Inside a toy's gearbox a small coil spring pushes a locking bolt down, and something must hold the spring's upper end. Take the bolt's axis and the spring's upper end as datum, in mm. The spring is 5.8 outside with 0.35 wire and presses with 0.6 N, or 1.2 N when the bolt is up. The bolt's top then stands at z = -3.6. Two upright ribs of the gearbox, from 3.7 to 5.1 on either side in x, have slots 5.2 wide from z = -0.1 to 1.65. Two racks, 6.8 wide, slide up and down in front and behind, and their inner faces at y = ±5.24 must not drift inward. Their teeth come no lower than z = 3. The yearly need is 60,000.

With 1.2 N at most, strength settles nothing here; the guiding does. A plate 1.6 mm thick lies across the gap between the ribs, and two wings, 5 mm wide and 12.2 mm over their tips, sit in the slots. The gearbox halves close round them, so no screw is needed.

A peg of 4.8 mm enters the spring, whose inside is 5.1 mm. It is 2 mm long and so stays 1.6 mm above the raised bolt.

The plate reaches to y = ±5.04, 0.2 mm from each rack, and a skirt hangs 3.2 mm down at both edges. That gives the racks a taller face to run against and leaves 7 mm between the skirts for the spring.

Acetal suits the sliding racks. The piece is injection moulded in a plain two-plate tool, since everything draws up or down.

CAD program (CadQuery, mm):

```python
"""Spring cup. Seats the bolt's spring and keeps the racks against their guides."""

import cadquery as cq

THIN_WALL = 1.5
DRAFT = 1.0
COARSE_MODULE = 0.8
SHIFT = 0.3
HEX_TEETH = 10
HEX_PITCH_R = COARSE_MODULE * HEX_TEETH / 2
RACK_LINE = HEX_PITCH_R + SHIFT * COARSE_MODULE
RACK_HALF = 3.4
GUIDE_RIB = (RACK_HALF + 0.3, RACK_HALF + 1.7)
CUP_T = 1.6
WING_HALF = 2.5

half = RACK_LINE + 1.25 * COARSE_MODULE - 0.2

wings = cq.Workplane("XY").rect(2 * (GUIDE_RIB[1] + 1), 2 * WING_HALF).extrude(CUP_T)
plate = cq.Workplane("XY").rect(2 * RACK_HALF, 2 * half).extrude(CUP_T)
walls = (
    cq.Workplane("XY")
    .pushPoints([(0, s * (half - THIN_WALL / 2)) for s in (1, -1)])
    .rect(2 * RACK_HALF, THIN_WALL)
    .extrude(-3.2, taper=DRAFT)
)
peg = (
    cq.Workplane("XY")
    .circle(4.8 / 2)
    .extrude(-2, taper=DRAFT)
    .faces("<Z")
    .edges()
    .fillet(0.5)
)

result = wings.union(plate).union(walls).union(peg)
```
